Each arm of a spraying drone ends in a white lamp that shows the pilot where the craft is. This part covers the lamp, lets its light out ahead and to the sides, and keeps water off the board. Heights are from the face of the lamp base's flange, along the lamp's axis.

- Flange: 42 mm across.
- Spigot: 37.6 mm across, 10 mm high.
- Seal: O-ring 35 × 1.5 mm in a groove with a 35.4 mm root, centred at 7.5 mm.
- Fixing: two M2.5 threads in the spigot's side, at 3.5 mm, 120° apart.
- Board: 34 mm across, top at 11.6 mm. Its wires loop up to 21 mm.
- Sun, rain, hosing, crop chemicals and knocks at the end of the arm.

The yearly need is 1,600.

Clear, tough and mouldable points to polycarbonate. The plain grade yellows and turns brittle in the sun, so it must be a UV-stabilised one. Some crop chemicals can craze it, so it needs a soak test with the usual products.

The shape is a 13 mm skirt under a half-round dome, with a 2 mm wall that thins to 1.5 mm only at the rim. The dome lets light out sideways as well as ahead, and its inside height of about 32 mm clears the wire loop.

Above a short lead-in, the skirt's bore starts at 38 mm and tapers by 0.6° a side so that the core draws out. At the O-ring it measures 37.84 mm, which leaves 1.22 mm for the 1.5 mm cord, a squeeze of 19%.

The O-ring stands about 38.4 mm across in its groove, so a sharp 38 mm mouth could shave it as the lens goes on. The mouth therefore has a chamfer that opens to 39 mm at the rim, 0.3 mm clear of the ring all round, and is 1.5 mm deep. It ends 0.5 mm short of the screw holes. The ring also slides over these two holes, so their inner edges are deburred and smoothed after drilling.

The mould parts at the rim, so no parting line crosses the seal. The two screw holes lie across the direction of draw. Drilling them in a jig avoids slides in the mould. They sit below the O-ring, outside the sealed space. Twelve small ribs stand on the outside.

The part in OpenSCAD (millimetres):

```openscad
// Lamp lens.

$fn = 96;

LAMP_D = 42;
LAMP_FLANGE = 2;
LENS_SCREW_Z = 5.5;
LENS_SCREW_ANGLES = [-30, -150];
LENS_WALL = 2;
LENS_SKIRT = 13;
LENS_RIBS = 12;
LEAD_IN_D = 39;  // the mouth clears the O-ring, which stands 38.4 across in its groove
LEAD_IN_H = 1.5;
CLEAR = 2.9;  // clearance hole for M2.5, ISO 273 medium
DRAFT = tan(1);
eps = 0.01;

module lens_screws(r, z, d, length) {
    for (angle = LENS_SCREW_ANGLES)
        rotate([0, 0, angle])
            translate([r, 0, z])
                rotate([0, -90, 0])
                    cylinder(d = d, h = length);
}

module lens_section(wall) {
    r = LAMP_D / 2 - wall;
    top = r - LENS_SKIRT * DRAFT * 0.6;
    steps = $fn / 4;
    polygon(concat(
        [[0, 0], [r, 0]],
        [for (i = [0:steps]) [top * cos(90 * i / steps), LENS_SKIRT + top * sin(90 * i / steps)]]
    ));
}

module lens_moulding() {
    bore = LAMP_D - 2 * LENS_WALL;
    taper = (LEAD_IN_D - bore) / LEAD_IN_H;
    difference() {
        union() {
            rotate_extrude() lens_section(0);
            for (k = [0:LENS_RIBS - 1])
                rotate([0, 0, 360 / LENS_RIBS * (k + 0.5)])
                    translate([LAMP_D / 2 - 0.5, 0, 0])
                        cylinder(d1 = 2.6, d2 = 2, h = LENS_SKIRT + 2);
        }
        rotate_extrude() lens_section(LENS_WALL);
        // runs on into the bore, so that no step is left
        translate([0, 0, -eps])
            cylinder(d1 = LEAD_IN_D + eps * taper, d2 = 2 * bore - LEAD_IN_D, h = 2 * LEAD_IN_H + eps);
    }
}

difference() {
    lens_moulding();
    // Drilled after moulding, then deburred and smoothed inside, where the O-ring slides over them
    lens_screws(LAMP_D / 2, LENS_SCREW_Z - LAMP_FLANGE, CLEAR, 2 * LENS_WALL);
}
```
